Design the support that carries a 15 kg motor, with a coupling housing bolted to its front, on a flat sheet bed. The bed is the height datum and the motor axis lies 102 above it.

The housing's flange is 140 across and 10 thick, and lies against the motor. The support goes on the flange's front face, round a 92 mm barrel, and shares the four M8 bolts on a 115 circle at 45°. Behind the flange the motor is 176 across its fins; its terminal box points up, 90 wide. The bed has M6 threads 116 either side of the axis, at 42 and 114 behind the support's front face. Upturned edges of the bed stand 134 from the axis on the closer side.

Reaction torque is 15.3 N·m at peak, and the trolley bumps over sills. The assembled unit must slide in along the axis, from behind. Two bolt heads stand 4 above the bed there, in the way of anything that slides 98 to 128 from the axis, so the unit comes in raised by 8 and is set down for its last 60. Yearly: 300.

Most of the weight hangs behind the flange, so a bare upright plate would bend at its foot. I fold a face and two cheeks from one 4 mm S235 blank; the cheeks run 130 back beside the motor and act as gussets. Laser, brake and powder coat do the whole job.

The face is 196 wide, which leaves 188 between the cheeks and 6 each side of the motor. The top stays open for the terminal box. The cheeks slope from 175 high in front to 30 at the back.

Each cheek turns out into a 30 mm foot that ends 128 from the axis, clear of the bed's edge. Four 6.6 mm holes take the bed's bolts, which are reached from above. Across their 232 span, 15.3 N·m is only 66 N a side.

A 93 mm opening clears the barrel, as the spigots do the centring. Four 9 mm holes pass the motor bolts.

The model, in CadQuery:

```python
"""Connector bracket."""

import cadquery as cq

SIDES = (-1, 1)  # either side of the motor axis
CLEAR = {4: 4.5, 5: 5.5, 6: 6.6, 8: 9}
RAIL_TOP = 180
BED_T = 4
DRIVE_Z = 286
MOTOR_PCD = 115
BED_TOP = RAIL_TOP + BED_T
BRACKET_T, BRACKET_W, BRACKET_H, BRACKET_L = 4, 196, 175, 130
BRACKET_FOOT, BRACKET_FOOT_FROM, BRACKET_BOLT_X, BRACKET_BOLT_Y = 30, 26, 116, (42, 114)
BELL_D = 92
FLANGE_SCREWS = 4
FLANGE_PHASE = 45

BRACKET_BOLTS = [(a * BRACKET_BOLT_X, y) for a in SIDES for y in BRACKET_BOLT_Y]


def make_connector_bracket():
    """Carries motor and coupling housing as one unit, by the bolts of the housing's flange; its two cheeks are gussets, and stand on feet."""
    half, t = BRACKET_W / 2, BRACKET_T

    # back plate and cheeks
    inside = (
        cq.Workplane("XY", origin=(0, t, 0))
        .box(BRACKET_W - 2 * t, BRACKET_L, BRACKET_H + t, centered=(True, False, False))
        .edges("|Z and <Y")
        .fillet(t)
    )
    bracket = (
        cq.Workplane("YZ")
        .polyline(
            [
                (0, 3 * t),
                (BRACKET_L, 3 * t),
                (BRACKET_L, BRACKET_FOOT),
                (BRACKET_FOOT_FROM, BRACKET_H),
                (0, BRACKET_H),
            ]
        )
        .close()
        .extrude(half, both=True)
        .edges(
            cq.selectors.NearestToPointSelector((0, BRACKET_L, BRACKET_FOOT))
            + cq.selectors.NearestToPointSelector((0, BRACKET_FOOT_FROM, BRACKET_H))
        )
        .fillet(10)
        .edges("|Z and <Y")
        .fillet(2 * t)
        .cut(inside)
    )

    # feet
    foot = (
        cq.Workplane("XZ", origin=(0, BRACKET_L, 0))
        .moveTo(half - t, 3 * t)
        .lineTo(half - t, 2 * t)
        .tangentArcPoint((half + t, 0), relative=False)
        .lineTo(half + BRACKET_FOOT, 0)
        .lineTo(half + BRACKET_FOOT, t)
        .lineTo(half + t, t)
        .tangentArcPoint((half, 2 * t), relative=False)
        .lineTo(half, 3 * t)
        .close()
        .extrude(BRACKET_L - BRACKET_FOOT_FROM)
    )
    bracket = bracket.union(foot).union(foot.mirror("YZ"))

    # coupling housing, flange bolts and foot bolts
    return (
        bracket.copyWorkplane(cq.Workplane("XZ", origin=(0, 0, DRIVE_Z - BED_TOP)))
        .pushPoints([(0, 0)])
        .hole(BELL_D + 1, t)
        .polarArray(MOTOR_PCD / 2, FLANGE_PHASE, 360, FLANGE_SCREWS)
        .hole(CLEAR[8], t)
        .copyWorkplane(cq.Workplane("XY", origin=(0, 0, t)))
        .pushPoints(BRACKET_BOLTS)
        .hole(CLEAR[6], t)
    )


result = make_connector_bracket()
```
